A transformer core stands on two steel feet, and between each foot and the core goes a pad that insulates for a 1 kV DC test at 100 megohms, with at least 1 mm of solid material; we need 1,000 a year. The foot's top is 48 mm wide, of which the middle 32 mm is flat, and M12 bolts rise through it 132.5 mm either side of its centre. Core sheets stand on edge on the middle 110 mm of the pad's length, and blocks 40 mm wide rest on it from 56.5 to 152.5 mm either side of centre, held down by the bolts. Open 28 mm holes for tank pins, 342 mm apart on the same line, must stay uncovered, and at twice the working weight one pad carries 6.3 kN in mineral oil at -25 to 105 °C.

The pad has to insulate under load in oil, which suits pressboard. If the core sheets put the whole 6.3 kN on the foot's flat top, the pressure is 6,300 / (110 x 32) = 1.8 MPa. The board is 2 mm thick, so 1 mm is in reserve where sheet edges bite into it.

It is 60 mm wide and overhangs the foot by 6 mm a side. With the thickness, that makes a surface path of at least 8 mm from foot to core. One piece, 305 mm long, runs under the core and both blocks, so the two bolts locate it and the part under the core needs no fixing of its own. Its ends are level with the blocks' outer ends and stop 4.5 mm short of the pin holes.

The bolt holes are 14 mm, 265 mm apart, which gives an M12 bolt 1 mm of play all round. Outline and holes are cut together on a steel-rule die, so no press tool is needed.

The part in OpenSCAD (millimetres):

```openscad
// Foot pad.

$fn = 96;

CORE_D = 215;  // depth over the packets
STRIP_T = 1;
PLATE_T = 4;
M12_HOLE = 14;
PAD_W = 60;
PAD_T = 2;
BLOCK_W = 40;
BOLT_GAUGE = 20;
BOARD_T = STRIP_T + PLATE_T;
WEB_Y = CORE_D / 2 + BOARD_T;
BOLT_Y = WEB_Y + BOLT_GAUGE;

module pad() {
    linear_extrude(PAD_T)
        difference() {
            square([PAD_W, 2 * BOLT_Y + BLOCK_W], center = true);
            for (y = [-BOLT_Y, BOLT_Y])
                translate([0, y])
                    circle(d = M12_HOLE);
        }
}

pad();
```
